The satellite receiver and compass of a small drone sit on its top deck and need a cover. The cover also shows a pilot which way the craft points.

Datum: receiver's axis on the deck's upper face; "ahead" is the way of flight.

- Receiver: 50 mm across up to 7.6 mm high, then 25 mm square up to 12 mm.
- A frame screwed to the deck holds the cover down. Its opening is round, 30.8 mm in radius, drawn out to a point 51.5 mm ahead.
- Under the opening the frame has a recess 1 mm deep: 33.5 mm in radius, with its point 53.8 mm ahead.
- Satellite signals must pass; nothing magnetic.
- Hands may press on it when the craft is lifted.
- Dry outdoor use in sunlight.
- 50 a year, with money for one simple tool at most.

Radio must pass and hands must not crack it, so the cover is polycarbonate. It must be a UV-stabilised grade, because plain polycarbonate turns brittle in sunlight. A thin shell can be formed from sheet over a single milled tool, which is all that the budget allows.

The model has a wall of 1 mm, but 1 mm sheet will not give it. Held at the flange, the sheet stretches over the round part from 2,830 to 5,420 mm², which leaves about 0.5 mm on average. So the cover is formed from 2 mm sheet, which leaves about 1 mm. The flange does not stretch and stays 2 mm thick. The frame's designer is asked to deepen the recess from 1 mm to 2 mm, because the flange would otherwise hold the frame 1 mm off the deck.

The shell is 60 mm across and 20 high. Its inside is 58 mm wide, so it clears the 50 mm receiver by more than 3 mm all round. The side leans in by 0.7 mm up to the shoulder, about 3°, so that it comes off the tool. The top is one shallow curve.

A low nose runs out ahead and tapers as it rises. It shows the heading and breaks the round shape, so the cover cannot be fitted backwards.

The flange is the sheet itself, trimmed to a 33 mm radius with a point 53 mm ahead. It is 2 mm thick, fills the depth of the deepened recess, and is trapped there without a screw hole, where polycarbonate might crack.

The model, in CadQuery:

```python
"""Dome. The receiver's axis stands at x = -139, ahead is -x, and z = 0 is the deck's upper face."""

import math
import cadquery as cq

DOME_X, DOME_R, DOME_RIM, DOME_H, DOME_T, DOME_FLANGE, DOME_TIP = -139, 30, 14, 20, 1, 33, -192
DOME_DRAFT, DOME_NOSE = 0.7, [(0, 30, 12), (10, 27, 9), (13, 21, 4.5)]  # height, length and width of its sections
DOME_SHEET = 2  # the flange keeps the sheet's thickness; the shell stretches to about DOME_T


def polar(r, angle):
    return r * math.cos(math.radians(angle)), r * math.sin(math.radians(angle))


def teardrop(r, tip):
    """A circle about the dome's axis, drawn out to a point ahead of it."""
    touch = math.degrees(math.acos(r / (DOME_X - tip)))
    x, y = polar(r, 180 - touch)
    return (
        cq.Workplane("XY")
        .moveTo(DOME_X + x, y)
        .lineTo(tip, 0)
        .lineTo(DOME_X + x, -y)
        .threePointArc((DOME_X + r, 0), (DOME_X + x, y))
        .close()
    )


def dome_body(wall):
    r = DOME_R - wall
    top, rim, rim_r = DOME_H - wall, DOME_RIM - wall / 2, r - DOME_DRAFT
    half = math.atan2(top - rim, rim_r)  # half the crown's angle; the crown is level at the axis
    crown_r = rim_r / math.sin(2 * half)
    x, z = polar(crown_r, 90 - math.degrees(half))
    body = (
        cq.Workplane("XZ", origin=(DOME_X, 0, 0))
        .moveTo(0, 0)
        .lineTo(r, 0)
        .lineTo(rim_r, rim)
        .threePointArc((x, top - crown_r + z), (0, top))
        .close()
        .revolve(360, (0, 0), (0, 1))
    )
    sections = [  # it points the way of flight
        cq.Workplane("XY", origin=(DOME_X - DOME_R, 0, min(z, DOME_NOSE[-1][0] - wall)))
        .slot2D(length - 2 * wall, width - 2 * wall)
        .val()
        for z, length, width in DOME_NOSE
    ]
    return body.union(cq.Workplane(obj=cq.Solid.makeLoft(sections, True)))


result = (
    teardrop(DOME_FLANGE, DOME_TIP)
    .extrude(DOME_SHEET)
    .union(dome_body(0))
    .cut(dome_body(DOME_T))
)
```
